We need the block that carries the free end of a ball screw on a stage's cast iron bed. Take the datum on the bed, under the screw, at the block's outer face; y points inward, z up.

The screw's axis is at z 28. Its bearing sits in a flanged housing: flange 62 x 42 x 4 mm, seated at y 9, spigot 33.5 mm in diameter and 9 mm long, two M5 screws at x ±26 with heads 5 mm high. The housing must be free to shift 0.25 mm any way before it is tightened. Nothing may stand out past y 0.

The bed offers M8 threads at x ±44, y 20, and 5 mm dowels, 6 mm proud, at x ±28, y 20. The table passes at z 52. In an overrun a 25 mm bumper hits the inner face, y 34, at x 39, z 36, with 4.8 kN. Clean indoor air; 200 a year.

The block must grow with the iron bed and stop a bumper, so I mill it from cast iron stock: 108 x 34 x 49 mm. The height backs the whole bumper, whose top edge is at z 48.5, and leaves 3 mm under the table.

A recess 72 mm wide and 9 mm deep runs the full height of the outer face. The housing sits in it, and its screw heads end level with the block. The bore is 34 mm, which gives the spigot the 0.25 mm all round.

The bumper tries to tip the block over its outer edge: 4.8 kN x 36 / 20 = 8.6 kN, nearly all on the bolt behind it. A well tightened M8 holds that. The bolts are sunk 11 mm, so their heads stay below the table.

One dowel gets a round hole and the other a short slot along x. Both still take the push along y, and the spacing needs no fine tolerance.

The part in build123d (millimetres):

```python
"""Far support."""

from build123d import *

AXIS_Z = 46  # the ball screw, above the bed's underside
PAD_Z = 18  # the ground pad under this block, above the bed's underside
PITCH = {2: 0.4, 2.5: 0.45, 3: 0.5, 4: 0.7, 5: 0.8, 6: 1, 8: 1.25}
CLEAR = {2: 2.2, 2.5: 2.9, 3: 3.4, 4: 4.5, 5: 5.5, 6: 6.6, 8: 9}
COUNTERBORE = {3: 6.5, 4: 8, 5: 10, 6: 11, 8: 15}
RUN_OUT = 3  # pitches of drilled hole under a blind thread
LEAD_IN = 0.5  # chamfer at bores, spigots and shaft ends
DOWEL_SLIP, DOWEL_ROOM = 5.02, 7  # F7 hole of the piece that comes off, and its depth
DOWEL_SLOT = 1  # the second dowel of every pair stands in a slot that points to the first
DOWEL_PILOT, PILOT_RUN = 4.8, 1.5  # drilled before reaming, and so much deeper
SUPPORT_W = 108
SUPPORT_H = 49
SUPPORT_L = 34
AXIS_H = AXIS_Z - PAD_Z
RECESS_W, RECESS_L, RECESS_R = 72, 9, 3
BOLT_X, BOLT_SINK = 44, 11  # M8 screws into the bed
SUPPORT_BOLT_Y = 20
DOWEL_X = 28
SPIGOT_D = 34
HOUSING_SCREW_X, HOUSING_THREAD = 26, 10
HIGH = (Align.CENTER, Align.CENTER, Align.MAX)
UP = (0, 0, 0)
DOWN = (180, 0, 0)
FRONT = (90, 0, 0)


def tap_drill(size):
    return round(size - PITCH[size], 2)


def drill_depth(size, thread):
    return thread + RUN_OUT * PITCH[size]


def holes(points, way, d, depth, mouth=0):
    with Locations(*[Location(p, way) for p in points]):
        Cylinder(d / 2, depth, align=HIGH, mode=Mode.SUBTRACT)
        if mouth:
            Cone(d / 2, d / 2 + mouth, mouth, align=HIGH, mode=Mode.SUBTRACT)


def tapped(points, way, size, thread):
    holes(points, way, size, thread)
    holes(points, way, tap_drill(size), drill_depth(size, thread))


def counterbored(points, way, size, sink, depth):
    holes(points, way, CLEAR[size], depth)
    holes(points, way, COUNTERBORE[size], sink)


def dowelled(points, way, d, depth):
    holes(points, way, d, depth, 0.3)
    holes(points, way, DOWEL_PILOT, depth + PILOT_RUN)


def dowel_pair(points, way):  # in the piece that comes off: a hole, and a slot along x
    dowelled(points[:1], way, DOWEL_SLIP, DOWEL_ROOM)
    with BuildSketch(Location(points[1], way)) as slot:
        SlotCenterToCenter(DOWEL_SLOT, DOWEL_SLIP)
    extrude(slot.sketch, amount=-DOWEL_ROOM, mode=Mode.SUBTRACT)


SUPPORT_BOLTS = [(side * BOLT_X, SUPPORT_BOLT_Y) for side in (-1, 1)]
SUPPORT_DOWELS = [(side * DOWEL_X, SUPPORT_BOLT_Y) for side in (-1, 1)]

with BuildPart() as support:
    Box(SUPPORT_W, SUPPORT_L, SUPPORT_H, align=(Align.CENTER, Align.MIN, Align.MIN))
    with BuildSketch():
        RectangleRounded(RECESS_W, 2 * RECESS_L, RECESS_R)
    extrude(amount=SUPPORT_H, mode=Mode.SUBTRACT)
    holes([(0, RECESS_L, AXIS_H)], FRONT, SPIGOT_D, SUPPORT_L, LEAD_IN)
    tapped([(side * HOUSING_SCREW_X, RECESS_L, AXIS_H) for side in (-1, 1)], FRONT, 5, HOUSING_THREAD)
    counterbored([(x, y, SUPPORT_H) for x, y in SUPPORT_BOLTS], UP, 8, BOLT_SINK, SUPPORT_H)
    dowel_pair([(x, y, 0) for x, y in SUPPORT_DOWELS], DOWN)

result = support.part
```
